A walking robot's leg hangs from its hip on a single link. The link bolts to the front of the hip's roll drive and reaches down to the drive that turns the leg.

Datum: where the roll axis (y, pointing back) crosses the leg's vertical axis.
- Roll output: faces forward at y −33.
- Leg output: faces up at z −85.
- Both have a 20 mm spigot, six M4 and two 4 mm dowels on a 38 circle.
- The hip's housing fills a radius of 60 about the roll axis behind y −35. In front it is open within a radius of 45.
- Peak moment: 283 N m about the sideways axis.
- A 6 mm cable, whose plug needs a 12 mm hole, comes forward out of the roll drive and must get back to the leg drive's centre.
- Painted covers are fixed to this link.
- 200 a year; indoor use.

The housing leaves room only in front and below, so the link is an L: a cheek in front and a foot under the hip. I mill it from 7075-T6, because the corner takes the whole 283 N m.

The cheek is 14 mm thick and 60 to 64 wide. Its back is at y −36, 1 mm off the housing, and it thickens to 17 mm where it enters the opening and meets the roll output. The foot is 15 mm thick, with its top at z −70, 10 mm below the housing. It thins to 8 mm at the rear.

A 13 mm bore through the cheek's root brings the cable and plug back to the leg drive. The cheek's weakest section lies beside the top of that bore: 283,000 / (50.6 × 14.3² / 6) = 164 MPa, about a third of yield. The foot is weaker across its two front screws, where the bore's groove and the sunk heads leave a section modulus of about 1,480 mm³: 283,000 / 1,480 = 191 MPa if it bears the moment alone, still under two fifths of yield.

At both outputs the screw heads are sunk so that 8 mm stays under them. M3 threads in the front, sides and rear corners hold the covers.

The part in CadQuery (millimetres):

```python
"""Hip fork. Cheek and foot are thick enough for the hip's peak of 283 N m, at about 190 MPa.
The brief's datum lies at z = 586 here (HIP_Z); x and y are the same."""

import math
import cadquery as cq

THIGH_Z = 492
HIP_Z = 586
HIP_FACE = -35  # the floor of the dish round the roll drive
LARGE = dict(plate=8, screw=4, bolts=6, flange_circle=38, dowels=2, grip=8, spigot=20)
PITCH = {2: 0.4, 2.5: 0.45, 3: 0.5, 4: 0.7, 6: 1, 8: 1.25}
CLEARANCE = {2: 2.4, 2.5: 2.9, 3: 3.4, 4: 4.5}
CAP_HEAD = {2: (3.8, 1.5), 2.5: (4.5, 2), 3: (5.5, 2.5), 4: (7, 3), 6: (10, 4.5), 8: (13, 5.5)}  # ISO 4762: head and key
SLIP = 0.03
FORK_HALF, FORK_FOOT, FORK_CABLE = 30, 15, 13  # the hip fork's half width, its foot's thickness, and the bore for its cable
CARRIER_FACE = -24


def both_sides(*corners):
    """The corners of an outline's right half, and their mirror images."""
    return [*corners, *((-c[0], *c[1:]) for c in reversed(corners) if c[0])]


def outline(corners):
    """A polygon sketch; a corner's third number rounds it."""
    sketch = cq.Sketch().polygon([c[:2] for c in (*corners, corners[0])])
    for x, y, r in (c for c in corners if len(c) > 2):
        sketch = sketch.reset().vertices(cq.selectors.NearestToPointSelector((x, y, 0))).fillet(r)
    return sketch.reset()


def tapped(body, plane, m, depth):
    """A blind thread, drilled on by two pitches for the tap."""
    return body.copyWorkplane(cq.Workplane(plane)).cboreHole(m - PITCH[m], m, depth, depth + 2 * PITCH[m])


def flange_seat(body, face, size, thick):
    """Pilot bore, dowel holes and bolt circle in a link that bears on a drive's output."""
    seat = cq.Workplane(cq.Plane(face.origin, face.xDir, face.zDir * -1))
    outside = cq.Workplane(cq.Plane(face.origin + face.zDir * thick, face.xDir, face.zDir))
    radius, screw = size["flange_circle"] / 2, size["screw"]
    return (
        body.copyWorkplane(seat)
        .cskHole(size["spigot"], size["spigot"] + 0.8, 90, thick)
        .copyWorkplane(outside)
        .polarArray(radius, 0, 360, size["dowels"])
        .hole(screw + SLIP, thick)
        .copyWorkplane(outside)
        .polarArray(radius, 180 / size["bolts"], 360, size["bolts"])
        .cboreHole(CLEARANCE[screw], CAP_HEAD[screw][0] + 0.5, thick - size["grip"], thick)
    )


ROLL_OUT = CARRIER_FACE - LARGE["plate"] - 1
FORK_POSTS = [(x, z) for x in (-27, 27) for z in (545, 560)]
FORK_SIDE_POSTS = [cq.Plane((side * FORK_HALF, -43, 523), normal=(side, 0, 0)) for side in (-1, 1)]
ROUND = 3 + 30 * math.sin(math.radians(45))
COLLAR_POSTS = [cq.Plane((side * ROUND, ROUND, THIGH_Z + 13.5), normal=(side, 1, 0)) for side in (-1, 1)]  # on the round corners of the fork's foot

front, back = -50, HIP_FACE - 1
low, half = THIGH_Z + LARGE["plate"] + 1, FORK_HALF
top, heel = low + FORK_FOOT, low + LARGE["grip"]
front_face = cq.Workplane("XZ", origin=(0, front, 0))

profile = (
    cq.Workplane("YZ")
    .placeSketch(outline([
        (front, low), (33, low), (33, heel), (9, heel, 5.5), (5, top), (back, top, 6), (back, HIP_Z - 30, 6),
        (ROLL_OUT, HIP_Z - 25), (ROLL_OUT, HIP_Z + 32), (front, HIP_Z + 32)]))
    .extrude(33, both=True)
)
cheek = (
    cq.Workplane("XZ", origin=(0, front, 0))
    .placeSketch(outline(both_sides((half, top), (half, 530, 12), (32, 538, 8), (32, HIP_Z + 32, 31))))
    .extrude(-(ROLL_OUT - front + 9))
)
foot = (
    cq.Workplane("XY", origin=(0, 0, low))
    .placeSketch(outline(both_sides((half, front, 9), (half, -22), (33, -4, 20), (33, 33, 30))))
    .extrude(FORK_FOOT)
)
fork = profile.intersect(cheek.union(foot))

fork = flange_seat(fork, cq.Plane((0, ROLL_OUT, HIP_Z), (0, 0, 1), (0, -1, 0)), LARGE, ROLL_OUT - front)
fork = flange_seat(fork, cq.Plane((0, 0, low), (0, 1, 0), (0, 0, 1)), LARGE, FORK_FOOT)
fork = (
    fork.copyWorkplane(front_face)
    .pushPoints([(0, heel + FORK_CABLE / 2)])
    .hole(FORK_CABLE, -front - 6)  # the cable's way back to the yaw drive
    .copyWorkplane(front_face)
    .pushPoints(FORK_POSTS)
    .hole(3, ROLL_OUT - front)
)
for post in FORK_SIDE_POSTS + COLLAR_POSTS:
    fork = tapped(fork, post, 3, 7)

result = fork
```
